When a robot swings a 25 kg woven bag, the bag tries to slide off the tines that carry it. An upright guard on each long side must keep it in.

- Bag: 370 mm wide, 560 mm long and 90 mm high, with rounded ends. It rests on tines that run in below the guard and drop away when they open. Heights are from the bag's underside.
- Support: two square bars of 30 mm, ending flush behind the guard, 189 mm up and 67 mm either side of its middle. Each has an M8 thread in its centre.
- Other parts of the gripper begin 240 mm up.
- Load: 1.2 kN outward at the bag's mid-height, in an emergency stop.
- The surface rubs on the bag, gathers mineral dust and is washed; it must not cut the weave.
- 600 a year.

A flat sheet is enough, and its face and edges matter as much as its strength. I choose 304, which stands washing and dust with no paint to wear into the goods. It is laser-cut, its edges broken by 0.3 mm and its corners rounded by 5 mm, then brushed and polished so that nothing catches the weave.

The plate hangs from the bars and is bent where it leaves their lower edge, 129 mm above the push: 1.2 kN × 129 mm = 155 N m. If only half of the 490 mm length works, 6 mm of sheet carries it at 105 MPa, against a yield of 205.

It reaches from 10 mm above the bag's underside, to clear the tines, up to 209 mm, just past the bars. At 490 mm long it covers the straight flank of the bag and leaves the rounded ends free.

Two 9 mm holes take one M8 screw each. Two screws 134 mm apart keep the plate from turning.

The part in build123d (millimetres):

```python
"""Side plate, drawn flat: x runs along the bag, y is up with the bag's underside at y = -553, and z runs outward from the face that meets the bag."""

import math
from collections import defaultdict, namedtuple
from types import SimpleNamespace as Sizes
from build123d import *

FORE = (1, 0, 0)
LEFT = (0, 1, 0)
UP = (0, 0, 1)
BOTH = (1, -1)
Holes = namedtuple("Holes", "kind d depth way points pitch", defaults=[None])
LEAD_IN = 1
EDGE_BREAK = 0.3  # brushed by hand onto the cut edges of sheets that are too large for the tumbler
DRILL_POINT, DOT_POINT, TAP_RUN_OUT = 140, 118, 3  # degrees, degrees, pitches
PITCH = {3: 0.5, 4: 0.7, 5: 0.8, 6: 1, 8: 1.25, 10: 1.5, 12: 1.75, 16: 2, 20: 2.5, 24: 3}
SUNK_HEAD = {6: (13.44, 4), 12: (26.88, 8)}  # ISO 10642: head, key
CLEARANCE = {3: 3.4, 4: 4.5, 6: 6.6, 8: 9, 10: 11, 12: 13.5, 16: 17.5, 20: 22, 24: 26}
PLATE_T = 12
SLOT = Sizes(cell=30, mouth=8.2, lip=2.2, wide=16.5, straight=4.9, deep=9, core=6.8)  # profile 30, slot 8
CLAW_Z = -262
HANGER_Y = 88
SLIDE_Z = -102
SIDE_PLATE = Sizes(x=188, t=6, long=490, top=-344, low=-543)


def corner_edges(corners, closed=True):
    """Lines and arcs through corners (x, y, radius)."""
    points, turns = [Vector(c[0], c[1]) for c in corners], []
    for k, (p, c) in enumerate(zip(points, corners)):
        if not c[2]:
            turns.append([p])
            continue
        a, b = (points[k - 1] - p).normalized(), (points[(k + 1) % len(points)] - p).normalized()
        half = math.acos(a.dot(b)) / 2
        turns.append([p + a * (c[2] / math.tan(half)), p + (a + b).normalized() * (c[2] / math.sin(half) - c[2]), p + b * (c[2] / math.tan(half))])
    edges = []
    for k, turn in enumerate(turns):
        if len(turn) == 3:
            edges.append(Edge.make_three_point_arc(*turn))
        if closed or k + 1 < len(turns):
            edges.append(Edge.make_line(turn[-1], turns[(k + 1) % len(turns)][0]))
    return edges


def outline(corners, eyes=(), blend=0):
    """A face through corners (x, y, radius), with round eyes (centre, diameter) blended in."""
    area = sum(a[0] * b[1] - a[1] * b[0] for a, b in zip(corners, [*corners[1:], corners[0]]))
    with BuildSketch() as sketch:
        add(Face(Wire(corner_edges(corners if area > 0 else corners[::-1]))))
        for centre, d in eyes:
            with Locations(centre):
                Circle(d / 2)
        if blend:
            fillet(kinks(sketch.face()), blend)
    return sketch.face()


def kinks(face):
    """The vertices at which an outline isn't smooth."""
    ways = lambda v: [e.tangent_at(t) for e in face.edges() for t in (0, 1) if (e.position_at(t) - Vector(v)).length < 1e-4]
    return [v for v in face.vertices() if abs(ways(v)[0].dot(ways(v)[1])) < 0.9999]


def oblong(long, wide, r, centre=(0, 0), angle=0):
    return outline([(s * long / 2, t * wide / 2, r) for s, t in ((-1, -1), (1, -1), (1, 1), (-1, 1))]).moved(Pos(*centre) * Rot(0, 0, angle))


def turned(profile, arc=360):
    """A solid of revolution about z through (diameter, z)."""
    with BuildPart() as part:
        with BuildSketch(Plane.XZ):
            add(outline([(d / 2, z, 0) for d, z in profile]))
        revolve(axis=Axis.Z, revolution_arc=arc)
    return part.part


def facing(point, way):
    """The place at a point whose z points along way, with x kept forward where it can be."""
    return Plane(origin=point, x_dir=next(x for x in (FORE, LEFT, UP) if abs(Vector(x).dot(Vector(way))) < 1e-9), z_dir=way).location


def hole_sets(holes):
    """All the sets of holes in a table, a list or one set."""
    if isinstance(holes, Holes):
        return [holes]
    return [h for some in (vars(holes).values() if isinstance(holes, Sizes) else holes) for h in hole_sets(some)]


def pitch_of(h):
    return h.pitch or PITCH[h.d]


def tap_drill(h):
    return round((h.d - pitch_of(h)) * 20) / 20


def countersink(h):
    return next(head for d, (head, _) in SUNK_HEAD.items() if CLEARANCE[d] == h.d)


def rim_form(h, arc=360):
    return turned([(h.d - 2 * h.depth, 0), (h.d + h.depth, 0), (h.d + h.depth, -1.5 * h.depth)], arc)


def hole_form(h):
    """The room of one hole, from its mouth at z = 0 down."""
    if h.kind == "rim":
        return rim_form(h)
    point = lambda d, z: [(d, -z), (0, -z - d / 2 / math.tan(math.radians((DOT_POINT if h.kind == "dot" else DRILL_POINT) / 2)))]
    mouth = [(h.d + 2 * LEAD_IN, 0), (h.d, -LEAD_IN)] if h.kind == "seat" else [(h.d, 0)]
    floor = [(0, -h.depth)]
    if h.kind == "sunk":
        mouth = [(countersink(h), 0), (h.d, (h.d - countersink(h)) / 2)]
    if h.kind in ("blind", "dot"):
        floor = point(h.d, h.depth)[1:]
    if h.kind == "tap":
        floor = [(tap_drill(h), -h.depth), *point(tap_drill(h), h.depth + TAP_RUN_OUT * pitch_of(h))]
    if h.kind == "ream":
        floor = [(h.d - 0.2, -h.depth), *point(h.d - 0.2, h.depth + 2)]
    return turned([(0, 0), *mouth, (h.d, -h.depth), *floor])


def bore(holes):
    """Cuts holes in the part that is being built."""
    for h in hole_sets(holes):
        form = hole_form(h)
        add([form.moved(facing(p, h.way)) for p in h.points], mode=Mode.SUBTRACT)


def pierced(face, *rounds):
    """A face with round holes (diameter, centres)."""
    with BuildSketch() as sketch:
        add(face)
        for d, centres in rounds:
            with Locations(*[tuple(c[:2]) for c in centres]):
                Circle(d / 2, mode=Mode.SUBTRACT)
    return sketch.face()


def plate(face, thick, holes=()):
    with BuildPart() as part:
        extrude(face, thick)
        bore(holes)
    return part.part


SLIDE_Y = HANGER_Y - PLATE_T / 2 - SLOT.cell / 2


def side_plate_blank():
    p = SIDE_PLATE
    return pierced(oblong(p.long, p.top - p.low, 5, (0, (p.top + p.low) / 2)), (CLEARANCE[8], [(s * SLIDE_Y, CLAW_Z + SLIDE_Z) for s in BOTH]))


sheet = plate(side_plate_blank(), SIDE_PLATE.t)
thick = SIDE_PLATE.t

faces = defaultdict(list)
square = lambda edge, a, b: abs(a.normal_at(edge @ 0.5).dot(b.normal_at(edge @ 0.5))) < 0.01
with BuildPart() as part:
    add(sheet)
    for face in part.faces():
        for edge in face.outer_wire().edges():
            faces[edge].append(face)
    chamfer([edge for edge, pair in faces.items() if len(pair) == 2 and abs(edge.length - thick) > 0.01 and square(edge, *pair)], EDGE_BREAK)

result = part.part
```
